In each jaw of a drum gripper, one part ties together a sliding carriage, the air cylinder's rod and a long finger. All three present flat faces with threads. Taking the midpoint between the slide's two threads, on its end face, as zero, with y outward and z up, the slide has two M10 at y ±9 and room for dowels beside them; its face runs from y −110 to 32 and is 20 mm high. The rod has two M8 at (−52, 96) and (−30, 96). The finger, on the opposite face, has M8 at (−20, −125), (0, −125), (20, −125) and (0, −105). The rod pulls with 570 N, and the drum pushes back with as much at z −149, 510 mm ahead of the slide's face. It rides on a robot's wrist, so weight counts; 1,000 a year, two to a gripper.

Rod and drum act 245 mm apart, so the grip turns the post against its slide with 570 × 0.245 = 140 N·m. Two M10 alone would have to hold that by friction. Two 8 mm dowels, 44 mm apart, carry it instead with 3.2 kN each, and their holes are reamed through the post.

The finger's long reach also twists the post about its upright axis: 570 × 0.495 = 282 N·m. A solid section of 64 × 30 mm keeps that to about 20 N/mm², low enough for 6061-T6, which saves two thirds of steel's weight.

The outline is straight below the slide, as wide as the finger's end, and leans inward above it to reach the rod. It is milled from 30 mm plate with every hole drilled from one side, so it needs no casting pattern. Corners are rounded to 7 mm, and the post is anodised.

The model, in build123d:

```python
"""Jaw post. The brief's zero lies at x -15, y 180, z -90 here: slide and rod meet the face at x -15, the finger the one at x 15. In the other jaw the post is turned half round, and the two faces change places."""

import math
from collections import namedtuple
from build123d import *

SLOT_PLAY = 1  # for "slot" cuts, of which the post has none: both its dowel holes are round, and one of the slide's is a slot, so that their distance may scatter
THREAD_PITCH = {3: 0.5, 4: 0.7, 5: 0.8, 6: 1, 8: 1.25, 10: 1.5, 12: 1.75, 16: 2}
CLEARANCE = {3: 3.4, 4: 4.5, 5: 5.5, 6: 6.6, 8: 9, 10: 11, 12: 13.5, 16: 17.5}
DRILL_POINT = 140
Cut = namedtuple("Cut", "kind side size top floor spots lead centre", defaults=([(0, 0)], 0, (0, 0)))
BEAM_UNDER = -52
RAIL_Z = BEAM_UNDER + 2
CARRIAGE = (63, 106, 30)
ROD_Z = 6
POST_THICK = 30
JAW_THICK = 20
FINGER_Z = -215
JAW_Y = 180
POST = [(JAW_Y - 32, FINGER_Z - 10), (JAW_Y + 32, FINGER_Z - 10), (JAW_Y + 32, -76), (174, 22), (116, 22), (116, -10), (JAW_Y - 32, -58)]
SLIDE_TOP, SLIDE_THICK = RAIL_Z - CARRIAGE[2], 20
SLIDE_SCREWS, POST_PINS = ([(JAW_Y + way * y, SLIDE_TOP - SLIDE_THICK / 2) for way in (1, -1)] for y in (9, 22))
POST_PIN = (8, 24)
ROD_SCREWS = [(128, ROD_Z), (150, ROD_Z)]
FINGER_SCREWS = [(JAW_Y + y, FINGER_Z) for y in (-20, 0, 20)]
RIB_END_SCREW = [(JAW_Y, FINGER_Z + JAW_THICK)]
POST_CUTS = [
    Cut("drill", "+X", CLEARANCE[8], POST_THICK / 2, -POST_THICK / 2 - 1, ROD_SCREWS + FINGER_SCREWS + RIB_END_SCREW),
    Cut("drill", "+X", CLEARANCE[10], POST_THICK / 2, -POST_THICK / 2 - 1, SLIDE_SCREWS),
    Cut("ream", "+X", POST_PIN[0], POST_THICK / 2, -POST_THICK / 2 - 1, POST_PINS),
]


def facing(side, level, spot=(0, 0)):
    """The place at a spot and level whose z looks out toward side."""
    way, (u, v) = (1 if side[0] == "+" else -1), spot
    origin, x, z = {"X": ((level, u, v), (0, 1, 0), (way, 0, 0)), "Y": ((u, level, v), (1, 0, 0), (0, way, 0)), "Z": ((u, v, level), (1, 0, 0), (0, 0, way))}[side[1]]
    return Location(Plane(origin, x, z))


def spun(outline, radius=0):
    """A solid of revolution about z from a closed outline (r, z), its corners off the axis rounded."""
    with BuildPart() as solid:
        with BuildSketch(Plane.XZ) as profile:
            add(Face(Wire.make_polygon(outline)))
            if radius:
                fillet([v for v in profile.vertices() if v.X > 0.01], radius)
        revolve(axis=Axis.Z)
    return solid.part


def solid_of(outline, radius=0):
    return spun([(0, outline[0][1]), *outline, (0, outline[-1][1])], radius)


def shape_of(outline, radius=0):
    with BuildSketch() as flat:
        add(Face(Wire.make_polygon(outline)))
        if radius:
            fillet(flat.vertices(), radius)
    face = flat.sketch.face()
    return face if face.normal_at().Z > 0 else -face


def cutter(cut):
    """What one feature takes away, from z = 0 down."""
    deep, size = abs(cut.top - cut.floor), cut.size
    point = lambda d, z: [(d / 2, -z), (0, -z - d / 2 / math.tan(math.radians(DRILL_POINT / 2)))]
    if cut.kind in ("back", "recess", "spigot", "gland"):
        lead = [(size[0] / 2, -cut.lead)] if cut.lead else []
        return spun([(size[0] / 2 - cut.lead, 0), (size[1] / 2, 0), (size[1] / 2, -deep), (size[0] / 2, -deep), *lead])
    if isinstance(size, tuple):
        with BuildPart() as prism:
            with BuildSketch():
                if cut.kind in ("keyseat", "wall", "groove"):
                    SlotOverall(size[1], size[0], rotation=90)
                else:
                    RectangleRounded(*size, 10)
            extrude(amount=-deep)
        return prism.part
    if cut.kind == "tap":
        core = size - THREAD_PITCH[size]
        return spun([(0, 0), (size / 2, 0), (size / 2, -deep), (core / 2, -deep), *point(core, deep + 2 * THREAD_PITCH[size])])
    if cut.kind == "ream":
        return spun([(0, 0), (size / 2, 0), (size / 2, -deep), (size / 2 - 0.1, -deep), *point(size - 0.2, deep + 1)])
    if cut.kind == "slot":
        x, y, _ = (facing(cut.side, 0, *cut.spots).inverse() * facing(cut.side, 0, cut.centre)).position
        with BuildPart() as slot:
            with BuildSketch():
                SlotCenterToCenter(SLOT_PLAY, size, rotation=math.degrees(math.atan2(y, x)))
            extrude(amount=-deep)
            add(spun([(0, 0), (size / 2 - 0.1, 0), *point(size - 0.2, deep + 1)]))
        return slot.part
    if cut.kind == "drill":
        return spun([(0, 0), (size / 2, 0), *point(size, deep)])
    if cut.kind == "sink":
        return spun([(0, 0), (size / 2, 0), (0, -size / 2)])
    return solid_of([(size / 2 + cut.lead, 0), *([(size / 2, -cut.lead)] if cut.lead else []), (size / 2, -deep)])


def machine(cuts):
    """Cuts the features from the piece that is being built."""
    for side in dict.fromkeys(cut.side for cut in cuts):
        add([facing(side, cut.top, spot) * tool for cut in cuts if cut.side == side for tool in [cutter(cut)] for spot in cut.spots], mode=Mode.SUBTRACT)


def slab(plane, outline, thick, radius):
    with BuildPart() as plate:
        extrude(plane * shape_of(outline, radius), thick / 2, both=True)
    return plate.part


def post_blank():
    return slab(Plane.YZ, POST, POST_THICK, 7)


blank = post_blank()
cuts = POST_CUTS
room = None

with BuildPart() as piece:
    add(blank)
    if room:
        add(room, mode=Mode.SUBTRACT)
    machine(cuts)

result = piece.part
```
